Please design the ring that carries the magnets of our outrunner motor and closes their magnetic circuit. Heights count downward from the underside of the rotor cap's rim, which is 67 mm across. Below that face the cap has a spigot of 64.36 mm diameter and 2.5 mm length, to which the ring is joined. The magnet ring is 64.34 mm outside and sits from 4 to 16 mm down. It has 28 poles, each about 5.9 mm wide, giving roughly 0.8 T. A stationary rim lies 21 mm down and must not be touched.

The ring turns at up to 5,000 rpm and passes 1.3 N m. It must run true, since the air gap inside the magnets is 0.3 mm. Air with spray mist blows through. 80,000 a year.

Flux has to pass round the ring from pole to pole, so it must be magnetic: mild steel S235. Half a pole's width at 0.8 T, through a wall of 1.3 mm, gives 2.95 × 0.8 ÷ 1.3 = 1.8 T. That is close to what mild steel carries, so the wall goes no thinner. It brings the outside to 67 mm, flush with the cap.

The bore is 64.4 mm right through, so one diameter locates both spigot and magnets, with a few hundredths for adhesive. The ring is 20 mm long: it reaches 4 mm past the magnets and stops 1 mm above the fixed rim.

It is turned from drawn tube, inside and out in one chucking, which keeps the bore true to the outside. Chamfers of 0.3 mm at the lower end lead the magnets in. Black paint keeps rust off the outside and the lower end. The bore and the upper end are masked: the spigot has only 0.02 mm a side and the magnets 0.03 mm, which a coat of paint would fill, and the adhesive must grip steel. That adhesive is an epoxy, spread over the whole bore and the upper end, so that it also covers the bare steel above and below the magnets and seals the seam under the cap's rim.

The part in CadQuery (millimetres):

```python
"""Rotor yoke. The underside of the cap's rim is at z = 51, and z points up."""

import cadquery as cq

YOKE_D, YOKE_BORE, YOKE_Z, CAP_Z = 67, 64.4, 31, 51

inner, outer = YOKE_BORE / 2, YOKE_D / 2

# A profile of (radius, height) corners, revolved about the z axis
yoke = (
    cq.Workplane("XZ")
    .polyline([
        (inner + 0.3, YOKE_Z),
        (outer - 0.3, YOKE_Z),
        (outer, YOKE_Z + 0.3),
        (outer, CAP_Z),
        (inner, CAP_Z),
        (inner, YOKE_Z + 0.3),
    ])
    .close()
    .revolve(360, (0, 0, 0), (0, 1, 0))
)

result = yoke
```
